We need the top of a charging station's cover: the face that people see from above, taken off only for service. 300 a year.

It must match the tub below: 410 x 320 outside, with R30 upright corners. The four corners themselves are separate formed pieces, made to your section and welded in flush, so leave room for them.

It rests over a frame of 405.4 x 315.4. Measured from the lid's lower edge, the frame has four ears that rise to 24 mm. They are 30 wide, at y ±70 on the left and right sides, with their outer faces at x ±203.35. Each holds an M4 nut 16 mm up. Nothing else stands higher than 30 mm inside.

The top may lie no more than 50 mm above the lower edge. No sharp edges at the top, please: robots and people pass close by. Loads are only those of handling.

With only handling loads, 1.5 mm DC01 is enough. Top, chamfers and skirts are folded from one laser-cut blank whose corners are notched. The skirts end where the R30 corners begin, at x ±175 and y ±130, so a quarter-round piece fits each notch.

The lid is 41 mm high. A 10 mm chamfer runs all round the top, made by two 45° bends with a 1.5 mm inside radius. That blunts the edge without a drawing tool, and the corner pieces can follow the same section as a simple turned shape. The upright part of the skirt ends at 29.7 mm, above the 24 mm ears, so the ears lie against flat sheet.

The side skirts' inner faces are at x ±203.5, 0.15 mm off the ears. Paint takes up that gap, and the skirt springs over. Four 4.5 mm holes, 16 mm up at y ±70, pass the screws.

The model, in CadQuery:

```python
"""Lid. Top, chamfers and skirts are folded from one blank with notched corners."""

import cadquery as cq

WIDTH, CORNER = 410, 30
DEPTH = 320
SIDE = WIDTH / 2
SHEET = 1.5
LID_Z = 264
TOP = 305
LID_CHAMFER = 10
LID_SCREW_Y = 70
LID_SCREW_UP = 16
CLEAR = {2.5: 2.9, 3: 3.4, 4: 4.5, 5: 5.5, 6: 6.6}  # ISO 273 medium


def folded(width, depth, axis):
    """A sheet bent along the axis into top, chamfers and skirts; the inside radius is one thickness."""
    return (
        cq.Workplane("XY")
        .box(width, depth, TOP - LID_Z, centered=(True, True, False))
        .edges(f"|{axis} and >Z")
        .chamfer(LID_CHAMFER)
        .edges(f"|{axis} and (not <Z)")
        .fillet(2 * SHEET)
        .faces(f"<Z or <{axis} or >{axis}")
        .shell(-SHEET)
    )


part = folded(WIDTH, DEPTH - 2 * CORNER, "Y").union(folded(WIDTH - 2 * CORNER, DEPTH, "X"))

screw_holes = (
    cq.Workplane("YZ")
    .pushPoints([(y, LID_SCREW_UP) for y in (-LID_SCREW_Y, LID_SCREW_Y)])
    .circle(CLEAR[4] / 2)
    .extrude(SIDE, both=True)
)

result = part.cut(screw_holes)
```
